- Travelling nut that winds two springs in a pedal's heel jaw.
- Datum: the axis of its M4 x 0.5 left-hand bolt.
- Springs: two legs of 2 mm wire press on its lower face, 4.8 mm each side of the axis and just behind it, with up to 190 N each.
- Jaw pocket: the back wall is 3.6 mm behind the axis, curved to 28.2 mm radius, and must keep the plate from turning. The side walls are 16.5 mm away.
- Travel along the bolt: 1.75 mm. The pocket's floor is the upper stop.
- Its rear edge serves as the pointer in a window in the back wall.
- Damp and salt. Quantity: 100,000 a year.

The legs bend the plate about the bolt, and the tapped hole is its weakest section. There 190 x 4.8 mm acts on 3.35 mm of width and 4 mm of thickness: 912/8.9 = 102 MPa, less than half the yield of S235. Mild steel is enough, and 4 mm also gives eight turns of thread.

The plate is 18 mm wide, and its back follows the pocket's curve with 0.25 mm of play. If it starts to turn, an outer corner meets the wall. The front steps out round the bolt to leave 2 mm of metal before the hole; without the step it would be 0.8 mm. That makes a shallow T.

It is blanked from strip with rounded corners. The web behind the hole is only 1.35 mm, too narrow to punch beside, so the hole is drilled and tapped in a jig. Zinc plating follows.

The part in OpenSCAD (millimetres):

```openscad
// Adjuster plate.

$fn = 96;

POCKET_U = 9.8;
BOLT_U = 6.2;
BOLT_D = 4;
NUT_T = 4;
NUT_HALF = 9;
CORNER_R = 2;
BACK_R = 8;
eps = 0.01;

// Corners [x, y, fillet radius] of the T-shaped adjuster plate, about the bolt; its back follows the jaw's pocket.
function nut_outline() =
    let (
        back = POCKET_U - BOLT_U - 0.25,
        half = [
            [back, 2.5, BACK_R],
            [back - 1.4, NUT_HALF, CORNER_R],
            [-2.8, NUT_HALF, CORNER_R],
            [-2.8, 4.8, CORNER_R],
            [-4, 2.8, CORNER_R]
        ]
    )
    concat(half, [for (i = [len(half) - 1 : -1 : 0]) [half[i][0], -half[i][1], half[i][2]]]);

function xy(p) = [p[0], p[1]];
function unit(v) = v / norm(v);

// Arc of radius r that rounds corner p between its neighbours a and b.
function fillet(a, p, b, r) =
    let (
        u = unit(a - p),
        v = unit(b - p),
        angle = acos(u * v),
        centre = p + unit(u + v) * r / sin(angle / 2),
        start = p + u * r / tan(angle / 2) - centre,
        from = atan2(start[1], start[0]),
        sweep = sign(cross(-u, v)) * (180 - angle),
        steps = ceil(abs(sweep) * $fn / 360)
    )
    [for (i = [0 : steps]) centre + r * [cos(from + sweep * i / steps), sin(from + sweep * i / steps)]];

module rounded_polygon(corners) {
    n = len(corners);
    polygon([
        for (i = [0 : n - 1])
            each fillet(
                xy(corners[(i + n - 1) % n]),
                xy(corners[i]),
                xy(corners[(i + 1) % n]),
                corners[i][2]
            )
    ]);
}

difference() {
    linear_extrude(NUT_T)
        rounded_polygon(nut_outline());
    translate([0, 0, -eps])
        cylinder(d = BOLT_D, h = NUT_T + 2 * eps);
}
```
